Under each arm of a quadcopter hangs a small outrunner motor, and this is its fixed part. Taking the underside of the arm as datum and measuring downward, it is held by four M2 x 4 screws on a 9 mm circle that come through the 2 mm arm. It carries a stator with a 5.25 mm bore, 5 mm tall, whose upper face sits 4.3 mm down; the windings rise to 3.2 mm down. Two 2 x 4 x 2 mm bearings guide the shaft, the lower one flush with the end of the piece at 9.8 mm, the upper one 0.1 mm down. The rotor turns at up to 62,000 rpm, pushes up with 1.9 N through the lower bearing, and reacts 14 mN m on the stator. 8,000 a year.

Both bearings must share one axis at 62,000 rpm, so a turned tube is the natural core. I use 6061-T6 for its low mass and because it carries heat from the stator to the lugs, where the passing air takes it. The arm is phenolic laminate and takes hardly any.

The tube is 5.2 mm outside, which leaves 0.025 mm of glue all round under the stator. A step to 6.4 mm stops the stator at its height. Each bearing seat is 3.99 mm for a light press, and the bore between them narrows to 3.4 mm. That leaves a shoulder behind each bearing, and the lower one takes the thrust.

At the top, four milled lugs, 2.2 mm thick and 3.8 mm wide, carry the M2 threads. The screws reach 2 mm into them. The lugs end 1 mm above the windings, and the open space between them lets air and the phase wires past.

CAD program (OpenSCAD, mm):

```openscad
// Motor base. z points up, and the arm's underside is at z = 32.

$fn = 96;

M2 = 2;
GUARD_TOP = 21;
STANDOFF_L = 11;
EDGE_BREAK = 0.2;
PLATE_Z = GUARD_TOP + STANDOFF_L;
MOTOR_PCD = 9;
BASE_T = 2.2;
BASE_R = 6.4;
BASE_LUG_W = 3.8;
BASE_LUG_CHAMFER = 0.9;
BASE_HUB_R = 4.2;
BASE_ROOT_R = 1.1;
BASE_Z = PLATE_Z - BASE_T;
STATOR_TOP = 27.7;
TUBE_D = 5.2;
TUBE_SHOULDER_D = 6.4;
TUBE_BORE = 3.4;
TUBE_Z = 22.2;
BEARING_D = 4;
BEARING_W = 2;
BEARING_PRESS = 0.01;
SEAT_R = (BEARING_D - BEARING_PRESS) / 2;
SEAT_LEAD = 0.1;
TOP_BEARING_Z = PLATE_Z - SEAT_LEAD - BEARING_W;  // the bearing's top lies 0.1 below the arm's underside
eps = 0.01;

module base_outline() {
    // fillets the roots between the lugs and the hub
    offset(r = -BASE_ROOT_R) offset(delta = BASE_ROOT_R) {
        for (angle = [0, 90])
            rotate(angle)
                hull() {
                    square([2 * BASE_R, BASE_LUG_W - 2 * BASE_LUG_CHAMFER], center = true);
                    square([2 * (BASE_R - BASE_LUG_CHAMFER), BASE_LUG_W], center = true);
                }
        circle(BASE_HUB_R);
    }
}

module base_tube() {
    rotate_extrude()
        polygon([
            [0, TUBE_Z],
            [TUBE_D / 2 - EDGE_BREAK, TUBE_Z],
            [TUBE_D / 2, TUBE_Z + EDGE_BREAK],
            [TUBE_D / 2, STATOR_TOP],
            [TUBE_SHOULDER_D / 2, STATOR_TOP],
            [TUBE_SHOULDER_D / 2, BASE_Z + eps],
            [0, BASE_Z + eps]
        ]);
}

// The bore, with a bearing seat at each end
module base_bore() {
    rotate_extrude()
        polygon([
            [0, TUBE_Z - eps],
            [SEAT_R + SEAT_LEAD, TUBE_Z - eps],
            [SEAT_R + SEAT_LEAD, TUBE_Z],
            [SEAT_R, TUBE_Z + SEAT_LEAD],
            [SEAT_R, TUBE_Z + BEARING_W],
            [TUBE_BORE / 2, TUBE_Z + BEARING_W],
            [TUBE_BORE / 2, TOP_BEARING_Z],
            [SEAT_R, TOP_BEARING_Z],
            [SEAT_R, PLATE_Z - SEAT_LEAD],
            [SEAT_R + SEAT_LEAD, PLATE_Z],
            [SEAT_R + SEAT_LEAD, PLATE_Z + eps],
            [0, PLATE_Z + eps]
        ]);
}

module motor_base() {
    difference() {
        union() {
            translate([0, 0, BASE_Z])
                linear_extrude(BASE_T)
                    base_outline();
            base_tube();
        }
        base_bore();
        for (angle = [0 : 90 : 270])
            rotate(angle)
                translate([MOTOR_PCD / 2, 0, BASE_Z - eps])
                    cylinder(h = BASE_T + 2 * eps, r = M2 / 2);
    }
}

motor_base();
```
